We need a block that joins a circuit board to the front panel at one corner of a plug-in card. Datum: the board's top face at the board screw's axis.

The board is 1.6 mm thick and ends 3.57 mm in front of the datum and 5.55 mm outward of it. An M2.5 x 10 screw comes up through it. The panel's back is a plane 6.07 mm in front of the datum, square to the board. An M2.5 panel screw runs parallel to the board, 5.2 mm outward and 3.55 mm above it, and reaches 8 mm behind the panel. Both screws take standard nuts, 5 mm across flats and 2 mm thick. Only a screwdriver gets in, so the nuts must not turn.

A connector bracket stands 8.15 mm inward of the datum; height is limited to 13.7 mm. The panel screw pulls or pushes with 90 N and is tightened to about 400 N. Cabinet air, 0 to 55 °C. 1,000 a year.

A machined block would need two tapped holes or nut slots cut in each piece. A moulding gets both nut pockets for nothing, and PBT-GF30 V0 bears the clamping. The panel nut's chamfered face may be only 4.07 mm across, and its countersink 2.9 mm, wider than the 2.7 mm hole: it presses on about 6.4 mm², so 400 N gives up to 62 MPa. That is under half of the plastic's strength of some 130 MPa at 23 °C, but in warm air the plastic will creep and the screw will lose some of its pull. The 90 N alone press with only 14 MPa; glue in the thread must keep the nut from working loose.

The block is 13 mm wide, 9.5 mm deep and 7.4 mm high. The board nut sits on 5.5 mm of plastic: 1.6 + 5.5 + 2 = 9.1 mm, so the 10 mm screw passes right through it. The panel nut slides into a slot open below and behind, with 4.27 mm of plastic between it and the panel. The slot is 5.2 mm wide and holds the panel nut by two flats. The board nut's recess is open to the rear and toward the slot; the walls that remain stop the nut turning.

The mould parts at the seat on the board. The outer walls and the pocket have 1° of draft. The sides of the nut slot, the nut recess and both screws' holes are drawn straight; they need 0.5°, widening toward their mouths, the panel screw's hole toward the panel, before the mould is cut. The rear wall leans 4°, because there the slot's core shuts against the cavity. A slide forms the front face, which stays square to the board, and the panel screw's hole. A small pocket from below keeps the thick part from sinking.

CAD program (FreeCAD, mm):

```python
"""End holder."""

import FreeCAD as App
import Part
from FreeCAD import Vector
from math import cos, radians, tan

BOARD_D = 160
BOARD_T = 1.6
UNDER = 2.3  # solder side above the panel's edge
TOP = UNDER + BOARD_T
M25 = 2.7
FIX_Y = BOARD_D - 3.57
BACK = BOARD_D + 2.5
SCREW_Z = 7.45
REACH, HOLDER_IN, HOLDER_OUT, HOLDER_H = 5.2, -4, 9, 7.4
FACE, LOBE, REAR, NUT_Y, NUT_Z, NUT_SLOT, NUT_ROOF = BACK - FIX_Y, -3.4, -0.6, 1.8, 5.5, 5.2, 6.5
DRAFT = 1
SHUT_OFF = 4  # lean of the rear wall, where the nut slot's core meets the cavity


def block(xs, ys, zs):
    return Part.makeBox(xs[1] - xs[0], ys[1] - ys[0], zs[1] - zs[0], Vector(xs[0], ys[0], zs[0]))


def prism(points, along):
    corners = [Vector(*p) for p in points]
    return Part.Face(Part.makePolygon(corners + corners[:1])).extrude(along)


def drafted_block(xs, rear, lean):
    """Block up to the panel; its sides lean in by DRAFT, its rear wall by lean."""
    dx = HOLDER_H * tan(radians(DRAFT))
    dy = HOLDER_H * tan(radians(lean))
    sides = prism(
        [(xs[0], rear, 0), (xs[1], rear, 0), (xs[1] - dx, rear, HOLDER_H), (xs[0] + dx, rear, HOLDER_H)],
        Vector(0, FACE - rear, 0),
    )
    wall = prism(
        [(xs[0], rear, 0), (xs[0], FACE, 0), (xs[0], FACE, HOLDER_H), (xs[0], rear + dy, HOLDER_H)],
        Vector(xs[1] - xs[0], 0, 0),
    )
    return sides.common(wall)


def slot_wire(center, overall, width, z):
    x, y = center
    r = width / 2
    d = overall / 2 - r
    a, b = Vector(x - d, y - r, z), Vector(x + d, y - r, z)
    c, e = Vector(x + d, y + r, z), Vector(x - d, y + r, z)
    return Part.Wire([
        Part.LineSegment(a, b).toShape(),
        Part.Arc(b, Vector(x + d + r, y, z), c).toShape(),
        Part.LineSegment(c, e).toShape(),
        Part.Arc(e, Vector(x - d - r, y, z), a).toShape(),
    ])


def holder_cores():
    """What is hollowed from below: the panel nut's slot, the board screw's hole and a pocket against sinks."""
    nut_slot = block((REACH - NUT_SLOT / 2, REACH + NUT_SLOT / 2), (REAR, NUT_Y), (0, NUT_ROOF))
    screw = Part.makeCylinder(M25 / 2, NUT_Z)
    depth = NUT_Z - 1
    inset = 2 * depth * tan(radians(DRAFT))
    pocket = Part.makeLoft([
        slot_wire((0.8, 2.9), 3.4, 1.4, 0),
        slot_wire((0.8, 2.9), 3.4 - inset, 1.4 - inset, depth),
    ], True, True)
    return [nut_slot, screw, pocket]


def holder_pin():
    """The panel screw's hole."""
    return Part.makeCylinder(M25 / 2, FACE - NUT_Y, Vector(REACH, FACE, SCREW_Z - TOP), Vector(0, -1, 0))


def holder_block():
    lobe = drafted_block((HOLDER_IN, NUT_SLOT / 2), LOBE, DRAFT)
    body = drafted_block((HOLDER_IN, HOLDER_OUT), REAR, SHUT_OFF)
    holder = lobe.fuse(body).removeSplitter()

    # upright edges of the lobe
    edges = [e for e in holder.Edges if e.CenterOfMass.y < LOBE + 0.5 and e.BoundBox.ZLength > 1]
    holder = holder.makeFillet(1.5, edges)

    # outer edge of the top
    top = [e for e in holder.Edges if e.CenterOfMass.z > HOLDER_H - 0.01]
    holder = holder.makeChamfer(0.9, [max(top, key=lambda e: e.CenterOfMass.x)])

    # recess of the board nut, open to the rear
    half = NUT_SLOT / 2
    flat_end = half * tan(radians(30))
    recess = prism(
        [
            (-half, LOBE, NUT_Z),
            (half, LOBE, NUT_Z),
            (half, flat_end, NUT_Z),
            (0, half / cos(radians(30)), NUT_Z),
            (-half, flat_end, NUT_Z),
        ],
        Vector(0, 0, HOLDER_H),
    )
    holder = holder.cut(recess)
    holder = holder.cut(block((0, REACH), (LOBE, NUT_Y), (NUT_Z, HOLDER_H)))
    for core in holder_cores() + [holder_pin()]:
        holder = holder.cut(core)
    return holder.removeSplitter()


result = holder_block().mirror(Vector(0, 0, 0), Vector(1, 0, 0))
Part.show(result)
```
